A technician reaches two cable plugs inside a profiling robot through an opening in the hood's flat side wall. The opening is 100 mm long and 52 mm high with 5 mm corners. Two M3 threads lie on its long centre line, 58 mm either side of the middle. Design what closes it. A measuring wheel turns beside the wall with its inner face 9 mm away; its rim passes about 30 mm from the opening's lower rear corner, so keep the closure flat and close to the opening. It keeps dust out indoors and carries no load. It comes off whenever the hood does, and 25 are needed a year.

With no load and two threads given, a flat sheet is enough. I cut it from 1.5 mm 5052-H32, stiff enough to lie flat between two screws and thin enough to stay well clear of the wheel.

The outline is 130 × 64 mm with 4 mm corners. It laps the opening by 6 mm above and below. At the ends it laps by 15 mm, since the screws sit there: each 3.4 mm hole has its middle 8 mm from the opening and 7 mm from the cover's end, so a button head 5.7 mm wide bears fully on sheet. The holes' 0.4 mm of play takes up small errors between the threads. There are no folds, so the laser does all the shaping.

CAD program (CadQuery, mm):

```python
"""Service cover."""

import cadquery as cq

CLEARANCE = {3: 3.4, 4: 4.5, 5: 5.5, 6: 6.6, 8: 9}  # ISO 273 medium

PAIR = (-1, 1)
COVER_T = 1.5
SERVICE_SCREW_Y = 58

result = (
    cq.Workplane("XY")
    .rect(130, 64)
    .extrude(COVER_T)
    .edges("|Z")
    .fillet(4)
    .faces(">Z")
    .workplane(origin=(0, 0, COVER_T))
    .pushPoints([(s * SERVICE_SCREW_Y, 0) for s in PAIR])
    .hole(CLEARANCE[3])
)
```
